A fixed plate between a motor's nose and the gear case outboard of it. Origin: motor axis, on the plate's inboard face; x rearward, y vertical.

- Nose: 80 mm diameter, enters 3 mm; six M8 on a 31 mm radius, the first at 30° from x, screwed from outboard.
- Bearing sleeve round the nose, 80.2 mm inside and 89 mm outside: it ends at the origin plane, and the plate clamps it against the hub's bearings.
- Shaft seal 35 x 7 on the motor axis.
- Roller bearing 47 x 14 at x -64, flush with the outboard face; its 29.2 mm pinion lies inboard.
- Gear case: M8 at (70, 0), (14, ±69), (-92, ±64); 6 mm dowels at (-124, 46), (52, -48).
- Rotating ring gear: rim bore 185 mm, reaching 2 mm outboard of the origin plane. Its rubber lip rubs on that plane at about 90 mm radius.

Track lugs sweep at 111 mm radius; the frame begins at x -139. The nose joint passes 8.6 kN sideways and 140 N m of bending. Mud outside, grease inside. 300 a year.

The bearing sets the thickness: 14 mm of seat and a 4 mm shoulder make 18 mm. I cut the outline from 6061-T6 plate by laser, then face it and bore it from both sides. It is a disc of 107 mm radius, 4 mm inside the lugs, with a 152 mm wide arm forward to x -137.

Inboard, a land of 183 mm diameter stands 3 mm proud. The ring gear's rim laps over it with 1 mm of gap all round and at its end, so mud meets a narrow path before the rubber lip. Hard anodising gives the lip a surface that wears slowly.

A recess 3 mm deep centres the nose. Six screws on 31 mm radius take the 140 N m with at most about 1.5 kN each; their heads are sunk 9 mm.

Each dowel stands on a shoulder 8 mm down, over a 4 mm hole that lets air out and a punch in.

The part in FreeCAD (millimetres):

```python
"""Gear plate."""

import math
import FreeCAD as App
import Part
from FreeCAD import Vector

CLEAR = {3: 3.4, 4: 4.5, 5: 5.5, 6: 6.6, 8: 9, 10: 11, 12: 13.5, 16: 17.5, 20: 22}  # ISO 273 clearance holes
COUNTERBORE = {6: 11, 8: 14}
NUP204 = (20, 47, 14, 29.7)
T32916 = (80, 110, 20)
HOUSING_FIT = 0.02
SPROCKET_X = 443
BEAM_X1 = 274
DRIVE_PLATE_T = 15
LAY_OFFSET = 64
RING_RIM_W = 24
RING_RIM_BORE = 185
LABYRINTH_GAP = 1
GEAR_PLATE_W0, GEAR_PLATE_T, GEAR_PLATE_R, NOSE_PILOT = 22, 18, 107, 3
LAY_PASS_D = 41
SEAL_D = 35
NOSE_SCREWS = 6
NOSE_SCREW_R = 31
NOSE_SCREW_SINK = 9
ARM_R = 76
FOOT_X = BEAM_X1 + 2 * DRIVE_PLATE_T - SPROCKET_X
CASE_SCREWS = [(70, 0), (14, 69), (14, -69), (-92, 64), (-92, -64)]
CASE_DOWELS = [(-124, 46), (52, -48)]
DOWEL_D = 6
DOWEL_SEAT_L, DOWEL_VENT_D = 8, 4  # each dowel stands on a shoulder in the gear plate, over a hole for the air and a punch


def polar(r, degrees):
    return r * math.cos(math.radians(degrees)), r * math.sin(math.radians(degrees))


def ring_of(r, count, start=0):
    return [polar(r, start + 360 * k / count) for k in range(count)]


PILOT_PLAY = 0.04
NOSE_HOLES = ring_of(NOSE_SCREW_R, NOSE_SCREWS, 180 / NOSE_SCREWS)
SEAL_LAND_D, SEAL_LAND_H = RING_RIM_BORE - 2 * LABYRINTH_GAP, RING_RIM_W + LABYRINTH_GAP - GEAR_PLATE_W0


def gear_plate_outline(z):
    r = 10
    x0 = FOOT_X + 2

    # outer corner of the arm
    cx, cy = x0 + r, ARM_R - r
    mx, my = polar(r, 135)
    corner = [(x0, cy), (cx + mx, cy + my), (cx, ARM_R)]

    # inner corner, where the arm runs into the disc
    fy = ARM_R + r
    fx = -math.sqrt((GEAR_PLATE_R + r) ** 2 - fy ** 2)
    to_disc = math.degrees(math.atan2(-fy, -fx))
    mx, my = polar(r, (to_disc - 90) / 2)
    k = GEAR_PLATE_R / (GEAR_PLATE_R + r)
    neck = [(fx, ARM_R), (fx + mx, fy + my), (fx * k, fy * k)]

    a, b, c = [Vector(x, y, z) for x, y in corner]
    d, e, f = [Vector(x, y, z) for x, y in neck]
    a2, b2, c2, d2, e2, f2 = [Vector(p.x, -p.y, z) for p in (a, b, c, d, e, f)]
    curves = [
        Part.Arc(a, b, c),
        Part.LineSegment(c, d),
        Part.Arc(d, e, f),
        Part.Arc(f, Vector(GEAR_PLATE_R, 0, z), f2),
        Part.Arc(f2, e2, d2),
        Part.LineSegment(d2, c2),
        Part.Arc(c2, b2, a2),
        Part.LineSegment(a2, a),
    ]
    return Part.Face(Part.Wire([curve.toShape() for curve in curves]))


def hole(x, y, r):
    return Part.makeCylinder(r, GEAR_PLATE_T + 2, Vector(x, y, -1))


def counterbore_hole(x, y, r, bore_r, depth):
    bore = Part.makeCylinder(bore_r, depth + 1, Vector(x, y, GEAR_PLATE_T - depth))
    return hole(x, y, r).fuse(bore)


plate = gear_plate_outline(SEAL_LAND_H).extrude(Vector(0, 0, GEAR_PLATE_T - SEAL_LAND_H))
plate = plate.fuse(Part.makeCylinder(SEAL_LAND_D / 2, SEAL_LAND_H)).removeSplitter()
plate = plate.cut(Part.makeCylinder(T32916[0] / 2 + PILOT_PLAY / 2, NOSE_PILOT + 1, Vector(0, 0, -1)))

holes = [hole(0, 0, SEAL_D / 2)]
holes.append(counterbore_hole(-LAY_OFFSET, 0, LAY_PASS_D / 2, (NUP204[1] - HOUSING_FIT) / 2, NUP204[2]))
for x, y in NOSE_HOLES:
    holes.append(counterbore_hole(x, y, CLEAR[8] / 2, COUNTERBORE[8] / 2, NOSE_SCREW_SINK))
for x, y in CASE_SCREWS:
    holes.append(hole(x, y, 8 / 2))
for x, y in CASE_DOWELS:
    holes.append(counterbore_hole(x, y, DOWEL_VENT_D / 2, DOWEL_D / 2, DOWEL_SEAT_L))
for tool in holes:
    plate = plate.cut(tool)

result = plate.removeSplitter()
Part.show(result)
```
